We need 240,000 a year of this cover, which closes a drive pod on a small quadcopter and serves as its leg. Datum: rotor shaft, x outward along the arm, z from the floor.

The pod's rim, at z 18.2, is egg-shaped: radius 9.1 about the shaft, 7 about x -8.5. Inside turn a 14.9 mm gear, teeth at z 12.6 to 13.9 and hub down to z 11.6, and a 4.3 mm pinion at x -9.04, down to z 11.7. The 7 mm motor above it ends at z 15 and must not sink.

The frame has two bosses at (-8, ±4.85), down to z 13.4, for 1.4 x 6 mm screws, and a tab 3.5 wide at x 8.0 to 8.75, down to z 15.4.

The craft weighs 49 g, lands on four of these and may fall 1 m. Its belly hangs down to z 6.

A cover that is also a landing leg should bend rather than crack, so I choose polypropylene, injection moulded with 0.8 mm walls. They thin to 0.55 mm in a narrow ring just under z 13.2, where the outside steps in and the inside does not.

The inside floor lies at z 10.7, 0.9 mm under the gear's hub. The foot is an open triangular loop about 1.4 mm thick, 6 mm wide at the pod and 4.1 mm at the floor. It reaches z 0 almost under the shaft and keeps the belly 6 mm up. The opening saves material and needs one side slide.

A small post rises beside the pinion to z 14.9, so the motor can sink only 0.1 mm. The two screw bosses are 2.8 mm across, which leaves 0.5 mm to the gear's teeth. Wells take the screw heads.

At the outer end a pad stands 0.6 mm proud. That makes room for a pocket round the frame's tab, with 0.1 mm each side, and still leaves a 0.8 mm wall. The tab locates the end that has no screw.

The model, in CadQuery:

```python
"""Pod cover."""

import math
import cadquery as cq

SEAM = 18.2                     # where upper and lower mouldings meet
WALL = 0.8
DRAFT = 0.75                    # degrees, on ribs and bosses
GAP = 0.1                       # between neighbouring mouldings
SCREW_D = 1.4
CLEAR = 1.6
WELL_D = 3.1
POD_R, POD_TAIL_R, POD_TAIL_X = 9.1, 7, -8.5
POD_ROOF, POD_FLOOR = 22.2, 9.9
POD_BOTTOM = [(SEAM, 0), (12.6, 0.1), (POD_FLOOR, 1.6)]
POD_STEP_Z, POD_STEP = 13.2, 0.25       # the bowl is set back under the cover's band
POD_SCREWS, POD_SEAT, POD_JOINT = [(-8, 4.85), (-8, -4.85)], 11.1, 13.4     # their bosses stand 0.5 off the main gear's teeth
POD_PAD_D = 4.3                         # round each screw, standing out of the chamfer
FOOT = [(6.3, POD_FLOOR + 0.3), (3.6, 0), (0.2, 0), (-9.2, POD_FLOOR + 0.3)]
FOOT_W, FOOT_BAR = (6, 4.1), 1.4        # width at the pod and on the floor; thickness of the loop
CLIP_W, CLIP_PROUD, CLIP_FOOT = 5.6, 0.6, 13
TAB_W = 3.5
MODULE, PINION_TEETH, GEAR_TEETH = 0.3, 12, 48
MESH_ROOM = 0.04
MOTOR_X = -MODULE * (PINION_TEETH + GEAR_TEETH) / 2 - MESH_ROOM
MOTOR_Z = 15


def lean(height, angle=DRAFT):
    return abs(height) * math.tan(math.radians(angle))


def polar(radius, angle):
    return radius * math.cos(math.radians(angle)), radius * math.sin(math.radians(angle))


def moved_left(points, by):
    """The corners of a closed polygon after each side has moved to its left."""
    corners = [cq.Vector(*p) for p in points]
    normals = [cq.Vector(0, 0, 1).cross(b - a).normalized() for a, b in zip(corners, corners[1:] + corners[:1])]
    return [(c + (m + n) * (by / (1 + m.dot(n)))).toTuple()[:2] for c, m, n in zip(corners, normals[-1:] + normals[:-1], normals)]


def egg(inset, z):
    """The outline of a gear pod."""
    big, small = POD_R - inset, POD_TAIL_R - inset
    turn = 90 + math.degrees(math.asin((POD_R - POD_TAIL_R) / -POD_TAIL_X))
    (bx, by), (sx, sy) = polar(big, turn), polar(small, turn)
    return (
        cq.Workplane("XY", origin=(0, 0, z))
        .moveTo(bx, -by)
        .threePointArc((big, 0), (bx, by))
        .lineTo(POD_TAIL_X + sx, sy)
        .threePointArc((POD_TAIL_X - small, 0), (POD_TAIL_X + sx, -sy))
        .close()
        .val()
    )


def cup(levels, wall=0, blend=0):
    """A pod's body from its rim down to its closed end through (z, inset) levels; with a wall, the room inside it."""
    if wall:
        (z0, i0), (z1, i1) = levels[:2]
        side = [(i0 - (i1 - i0) / (z0 - z1), z0 + 1), *((i, z) for z, i in levels[1:])]
        inner = moved_left([*side, (50, side[-1][1]), (50, z0 + 1)], wall)
        levels = [(z0 + 1, side[0][0] + wall), *((z, i) for i, z in inner[1:len(levels)])]
    body = cq.Workplane("XY")
    for (z0, i0), (z1, i1) in zip(levels, levels[1:]):
        body = body.union(cq.Solid.makeLoft([egg(i0, z0), egg(i1, z1)], True))
    if blend:
        rim = levels[0][0]
        body = (
            body.edges()
            .filter(lambda e: abs(e.startPoint().z - e.endPoint().z) < 0.01 and e.startPoint().z < rim - 0.01)
            .fillet(blend)
        )
    return body


def turned(profile, x=0, y=0):
    """A solid of revolution about an upright axis, from (radius, z) corners."""
    return cq.Workplane("XZ").polyline(profile).close().revolve(360, (0, 0), (0, 1)).translate((x, y, 0))


def post(x, y, d, tip, root, angle=DRAFT):
    """A drafted round boss or core pin, d across at its tip."""
    return turned([(0, tip), (d / 2, tip), (d / 2 + lean(root - tip, angle), root), (0, root)], x, y)


def well(x, y, mouth, seat, top):
    """A counterbore from below with the screw's clearance hole above it."""
    return turned([(0, mouth), (WELL_D / 2 + lean(seat - mouth), mouth), (WELL_D / 2, seat), (CLEAR / 2, seat), (CLEAR / 2, top), (0, top)], x, y)


def rib(x0, x1, y0, y1, tip, root, angle=DRAFT):
    """A drafted block, x0 to x1 by y0 to y1 at its tip."""
    spread = 2 * lean(root - tip, angle)
    return (
        cq.Workplane("XY", origin=((x0 + x1) / 2, (y0 + y1) / 2, tip))
        .rect(x1 - x0, y1 - y0)
        .workplane(offset=root - tip)
        .rect(x1 - x0 + spread, y1 - y0 + spread)
        .loft(ruled=True)
    )


def foot_window():
    """The opening of the foot's loop, drafted toward +y."""
    top = POD_FLOOR + FOOT_BAR - 0.4
    ends = [(x0 + (x1 - x0) * top / z1, top) for (x0, _), (x1, z1) in ((FOOT[1], FOOT[0]), (FOOT[2], FOOT[3]))]
    corners = [FOOT[2], FOOT[1], *ends]

    def opening(inset):
        points = moved_left(corners, inset)
        return cq.Sketch().polygon([*points, points[0]]).vertices().fillet(FOOT_BAR + 0.4 - inset)

    small = opening(FOOT_BAR + 0.05)
    large = opening(FOOT_BAR + 0.05 - lean(FOOT_W[0], 1))
    return (
        cq.Workplane("XZ", origin=(0, -FOOT_W[0] / 2, 0))
        .placeSketch(small, large.moved(cq.Location(cq.Vector(0, 0, -FOOT_W[0]))))
        .loft(ruled=True)
    )


def pod_bowl():
    """The levels of a pod cover below its band."""
    rim, (knee, inset), floor = POD_BOTTOM
    return [rim, (knee - POD_STEP, inset + POD_STEP), floor]


foot = (
    cq.Workplane("XZ", origin=(0, FOOT_W[0], 0))
    .polyline(FOOT)
    .close()
    .extrude(2 * FOOT_W[0])
    .edges("|Y and <Z")
    .fillet(0.8)
    .intersect(rib(-20, 20, -FOOT_W[1] / 2, FOOT_W[1] / 2, 0, POD_ROOF, math.degrees(math.atan2(FOOT_W[0] - FOOT_W[1], 2 * FOOT[0][1]))))
    .cut(foot_window())
)

# the band under the seam, and the bowl that is set back from it
cover = cup([POD_BOTTOM[0], (POD_STEP_Z, POD_BOTTOM[1][1])])
cover = cover.union(cup([(POD_STEP_Z + 1, POD_BOTTOM[1][1] + POD_STEP - 0.03), *pod_bowl()[1:]], blend=0.8))
cover = cover.union(foot).union(rib(POD_R - 1.5, POD_R + CLIP_PROUD, -CLIP_W / 2, CLIP_W / 2, CLIP_FOOT, SEAM))
for x, y in POD_SCREWS:
    cover = cover.union(post(x, y, POD_PAD_D, POD_FLOOR + 0.2, POD_BOTTOM[1][0] + 0.2))
cover = cover.cut(cup(POD_BOTTOM, WALL))
cover = cover.cut(rib(POD_R - 3, POD_R + CLIP_PROUD - WALL, -TAB_W / 2 - GAP, TAB_W / 2 + GAP, CLIP_FOOT + WALL, SEAM + 1))
# the post that keeps the motor from sinking
cover = cover.union(rib(MOTOR_X - 4, MOTOR_X - 2.6, -0.5, 0.5, MOTOR_Z - GAP, POD_FLOOR + WALL * 0.7))
# screw seats and bosses
for x, y in POD_SCREWS:
    cover = (
        cover.union(post(x, y, POD_PAD_D - GAP, POD_SEAT + WALL, POD_FLOOR + WALL / 2))
        .union(post(x, y, 2 * SCREW_D, POD_JOINT, POD_SEAT))
        .cut(well(x, y, POD_FLOOR - 0.1, POD_SEAT, POD_JOINT))
    )

result = cover
```
